We need the plate that joins a welding robot's base to its steel pedestal. Take the centre of its upper face as the datum.

Above it sits a cast foot, 324 mm across, held by four M12 screws at (±128, ±128). The screws come from above and reach 17 mm below the foot. Two 10 mm dowels at (98, 138) and (−98, −138) locate the foot and go 13 mm deep. Four 6.6 mm holes at (±71, ±71) drain the foot through its underside. Below it is a square steel tube, 240 mm outside with 8 mm walls and 20 mm corners, centred on the datum and joined for good.

The robot tilts the joint with up to 1500 N m. If it runs into its end stop, it twists it once with 5.6 kN m. The foot must sit flat, and a replacement robot must come back to the same place. Indoor welding shop, 400 a year.

The plate has to weld to a tube and still offer a flat, accurate face. I use 18 mm S235 plate, laser-cut to 316 x 316 mm with 26 mm corners, and welded to the tube before any accurate work. Welding pulls the plate out of flat, so the top is milled and ground afterwards from 18 to 15.8 mm. Only then are the threads tapped and the dowel holes reamed. A 16 mm blank would leave only 0.2 mm to take off, which is too little: rolled plate may come up to 0.6 mm thin, and the weld can bend it by more than 0.2 mm. At 18 mm, even a thin blank leaves 1.6 mm. The model shows the finished 15.8 mm plate, not the blank.

The M12 threads go right through and hold over 15.8 mm, 1.3 times their diameter. Tilting over a corner loads one screw with 1500 / 0.362 = 4.1 kN.

The dowels stand 169 mm from the centre. If they took the whole stop load alone, each would carry 5600 / (2 × 0.169) = 16.6 kN, or 128 MPa on the hole's wall, against 235 MPa yield.

The threads and the dowel holes open outside the tube, so the dowels can be driven out from below. A 60 mm hole is cut in the middle. With that hole alone, the plate would shut the foot's four drain holes, and water would stand in the foot. So four 12 mm holes are cut under them at (±71, ±71), which open into the tube. The plate under the tube has a 60 mm hole too, but the floor plate below shuts it. A hole through the floor plate would only meet the floor, so I ask its designer for a groove in its upper face, 10 mm wide and 3 mm deep, from the middle to a long edge, to let the water out.

The model, in CadQuery:

```python
"""Pedestal top. The origin is the centre of its lower face; the brief's datum, on the upper face, is at z = 15.8."""

import cadquery as cq

BASE_BOLT = 128
BASE_DOWELS = [(98, 138), (-98, -138)]
BASE_DRAIN, DRAIN_D = 71, 12  # under the foot's 6.6 mm drain holes
TOP_THICK = 15.8  # milled and ground from an 18 mm blank after welding

plate = (
    cq.Workplane("XY")
    .box(316, 316, TOP_THICK, centered=(True, True, False))
    .edges("|Z")
    .fillet(26)
)

# holes cut with the outline
plate = (
    plate.faces(">Z")
    .workplane(origin=(0, 0, TOP_THICK))
    .hole(60)
    .rarray(2 * BASE_DRAIN, 2 * BASE_DRAIN, 2, 2)
    .hole(DRAIN_D)
)

# base bolts (M12, tapped through) and dowels (reamed through)
result = (
    plate.faces(">Z")
    .workplane(origin=(0, 0, TOP_THICK))
    .rarray(2 * BASE_BOLT, 2 * BASE_BOLT, 2, 2)
    .hole(12)
    .pushPoints(BASE_DOWELS)
    .hole(10)
)
```
